This cover closes the left flank of a tunnel robot round its drive wheel and houses sensors. Datum: x from the robot's middle, y rearward from the axle, z from the floor.

It is bonded to a flat flank that runs from y −148 to 403, with roundings of 7 mm beyond. The flank is at x 182 at z 162 and leans in by 1.2 degrees from there up; the part leans with it, and its sizes are given with the flank upright. Through a notch in the flank the caster beam rocks into the space behind the wheel: keep that free from below, from y 298 to 382, up to z 184 and out to x 226. The wheel, 216 in diameter, has its axle at z 108 and reaches x 240; don't go beyond that. Fittings in the outer face (y, z): sonar 18 mm at (160, 202), air probe 12 at (200, 211), vent 8 at (147, 170), gas ports 5 at (137, 210) and (138, 196). A 22 mm laser sensor at (x 205, y −112, z 264) looks forward and 30 degrees down; its nut needs a 38 mm access hole at (−70, 283), under a plate with small screws at (−86, 310), (−91, 261), (−26, 277), and one more at (−105, 313). An antenna stands upright on a 16 mm stud at (x 205, y 368, z 258). Dripping water, 60 a year.

A hollow shell, open towards the flank and below, is a natural vacuum forming: ABS, 3 mm thick, drawn off sideways with 1.2 degrees of draft. The tool is cheap enough for 60 a year, and the holes are drilled after trimming.

Two fittings need faces of their own. In front the outline runs out into a beak whose underside is square to the laser's line of sight. At the rear it levels into a shoulder at z 258 for the antenna. The other sensors go through the flat outer face at x 232.

The wheel opening has a radius of 122 at its outer edge, which leaves 14 mm round the tyre there. Its edge is turned out into a rounded lip that reaches x 237 and stiffens the cut-out. The lower edge starts at z 142 and rises 1.8 degrees to the rear. The shell is open there for the caster beam, which stays nearly 3 mm off the outer wall. The inner edge is trimmed 0.2 mm off the flank for the glue.

At the rear the glue edge ends at y 402.2 at its foot, 0.8 mm short of the flank's rounding. With the rear wall 6 mm further back, it would stand up to 5 mm out over the rounding, where the gap would grow to 2.4 mm. The shoulder's rear corner has a radius of 12. That keeps the shoulder flat as far as y 384, which the antenna's 30 mm flange and the 32 mm plate bonded under it need; a radius of 18 would end the flat at y 379.

The part in FreeCAD (millimetres):

```python
"""Left fender, drawn with the flank upright; on the robot it leans in with the flank, by 1.2 degrees about the line x 182, z 162."""

import math
import FreeCAD as App
import Part
from FreeCAD import Vector

UP = Vector(0, 0, 1)
LEFT = Vector(1, 0, 0)
BACK = Vector(0, 1, 0)


def legs(before, point, after):
    """The directions into and out of a corner."""
    a, p, b = (Vector(q[0], q[1], 0) for q in (before, point, after))
    return (p - a).normalize(), (b - p).normalize()


def shifted(before, point, after, by):
    """A corner moved to the left of its way; its radius keeps its centre."""
    into, out = legs(before, point, after)
    p = Vector(point[0], point[1], 0) + UP.cross(into + out) * (by / (1 + into.dot(out)))
    r = point[2] if len(point) > 2 else 0
    return p.x, p.y, r and max(r - math.copysign(1, into.cross(out).z) * by, 0.5)


def corners(points):
    return zip([points[-1], *points[:-1]], points, [*points[1:], points[0]])


def inset(points, by):
    turn = math.copysign(1, sum(p[0] * q[1] - q[0] * p[1] for _, p, q in corners(points)))
    return [shifted(*c, by * turn) for c in corners(points)]


def outline(points, origin, u_dir, v_dir):
    """A wire through the corners (u, v) or (u, v, radius)."""
    def placed(p):
        return origin + u_dir * p.x + v_dir * p.y

    runs = []
    for before, point, after in corners(points):
        p, r = Vector(point[0], point[1], 0), point[2] if len(point) > 2 else 0
        into, out = legs(before, point, after)
        half = into.getAngle(out) / 2
        bulge = (out - into).normalize() * (r / math.cos(half) - r) if r else Vector()
        runs.append((placed(p - into * (r * math.tan(half))), placed(p + bulge), placed(p + out * (r * math.tan(half))), r))
    edges = []
    for _, (start, middle, end, r), following in corners(runs):
        if r:
            edges.append(Part.Arc(start, middle, end).toShape())
        if (following[0] - end).Length > 1e-6:
            edges.append(Part.LineSegment(end, following[0]).toShape())
    return Part.Wire(edges)


WHEEL_D = 216
AXLE_Z = WHEEL_D / 2
WALL = 3
DRAFT = 1.2
TAPER = math.tan(math.radians(DRAFT))
HULL_HALF = 182
HULL_FRONT = -155
BOND = 0.2
HEM_FRONT = 142
HEM_RISE = 1.8
HEM_PLACE = App.Placement(Vector(0, HULL_FRONT, HEM_FRONT), App.Rotation(LEFT, HEM_RISE))
FENDER_X, FENDER_EDGE, SHOULDER_Z, WELL_R, SADDLE = 232, 5, 258, 122, 5
BEAK_ROOT, BEAK_TIP = (-92, 230), (-132, 298)
FENDER_ROOT = [(-147, 120), (*BEAK_ROOT, 20), (*BEAK_TIP, 12), (-102, 338, 22), (112, 234, 70), (215, 245, 80), (290, SHOULDER_Z, 60), (397, SHOULDER_Z, 12), (403, 120)]  # its rear edge stays on the flank's flat
FENDER_FACE = [(-147, 120), (*BEAK_ROOT, 20), (*BEAK_TIP, 12), (-100, 335, 22), (100, 231, 70), (280, 225, 60), (334, SHOULDER_Z, 24), (396, SHOULDER_Z, 12), (402, 120)]
WELL_LIP = [(165, WELL_R - 2), (FENDER_X + 5, WELL_R, 3.5), (FENDER_X + 5, WELL_R + 8, 4), (FENDER_X - 4, WELL_R + 13), (FENDER_X - 12, WELL_R + 11), (165, WELL_R + 11)]
COVER_SPOTS = [(-86, 310), (-91, 261), (-26, 277)]
BEAK_SPOT = (-105, 313)
COVER_OPENING = (-70, 283)
COVER_OPENING_D = 38
BEAK_X = 205
BEAK_BARREL = 22
BEAK_WAY = Vector(0, BEAK_ROOT[1] - BEAK_TIP[1], BEAK_TIP[0] - BEAK_ROOT[0]).normalize()
BEAK_MIDDLE = Vector(BEAK_X, (BEAK_ROOT[0] + BEAK_TIP[0]) / 2, (BEAK_ROOT[1] + BEAK_TIP[1]) / 2)
SIDE_SONAR, SIDE_SOCKET, SIDE_VENT, GAS_INLETS = (160, 202), (200, 211), (147, 170), [(137, 210), (138, 196)]
ANTENNA_X = 205
ANTENNA_Y = 368


def in_face(spots, d):
    return [Part.makeCylinder(d / 2, WALL + 1, Vector(FENDER_X, y, z), LEFT * -1) for y, z in spots]


def in_rim(at, way, d):
    """A hole in the fender's rim, which has draft."""
    start = at + way * ((FENDER_X - FENDER_EDGE - at.x) * TAPER + BOND)
    return Part.makeCylinder(d / 2, WALL + 1, start, (way + LEFT * TAPER) * -1)


def fender_holes():
    return [*in_face([*COVER_SPOTS, BEAK_SPOT], 2.3), *in_face([COVER_OPENING], COVER_OPENING_D), *in_face([SIDE_SONAR], 18.5), *in_face([SIDE_SOCKET], 12.3), *in_face([SIDE_VENT], 8.2), *in_face(GAS_INLETS, 5.2),
            in_rim(BEAK_MIDDLE, BEAK_WAY, BEAK_BARREL + 0.5), in_rim(Vector(ANTENNA_X, ANTENNA_Y, SHOULDER_Z), UP, 16.5)]


def fender_body(wall):
    """The left fender, or with wall the room inside it."""
    def lowered(shape, by):  # keeps the wall even on the saddle's slope
        return [(y, z - (k == SADDLE) * by, *r) for k, (y, z, *r) in enumerate(shape)]

    edge = [(FENDER_EDGE + wall / 6, wall, wall / 6), (1.5 + 0.7 * wall, 1.5 + 0.7 * wall, wall / 15), (wall, FENDER_EDGE + wall / 6, 0)]
    rows = [*[(x, inset(lowered(FENDER_ROOT, wall / 5), wall - (FENDER_X - FENDER_EDGE - x) * TAPER)) for x in (HULL_HALF - 8 - wall, HULL_HALF - 1)],
            *[(FENDER_X - back, inset(lowered(FENDER_FACE, drop), by)) for back, by, drop in edge]]
    body = Part.makeLoft([outline(shape, Vector(x, 0, 0), BACK, UP) for x, shape in rows], True, True)
    axle = Vector(0, 0, AXLE_Z)
    well = Part.makeCylinder(WELL_R + 5.5, FENDER_X, axle, LEFT)
    lip = Part.Face(outline(inset(WELL_LIP, wall), axle, LEFT, BACK)).revolve(axle, LEFT, 360)
    return body.cut(well).fuse(lip)


def make_left_fender():
    shell = fender_body(0).cut(fender_body(WALL))
    shell = shell.cut(Part.makeBox(HULL_HALF + BOND, 700, 600, Vector(0, -200, -100)))
    # everything below the hem goes, with the lower part of the well's lip
    shell = shell.cut(Part.makeBox(300, 800, 200, Vector(0, -100, -200)).transformed(HEM_PLACE.toMatrix()))
    return shell.cut(fender_holes()).removeSplitter()


result = make_left_fender()
Part.show(result)
```
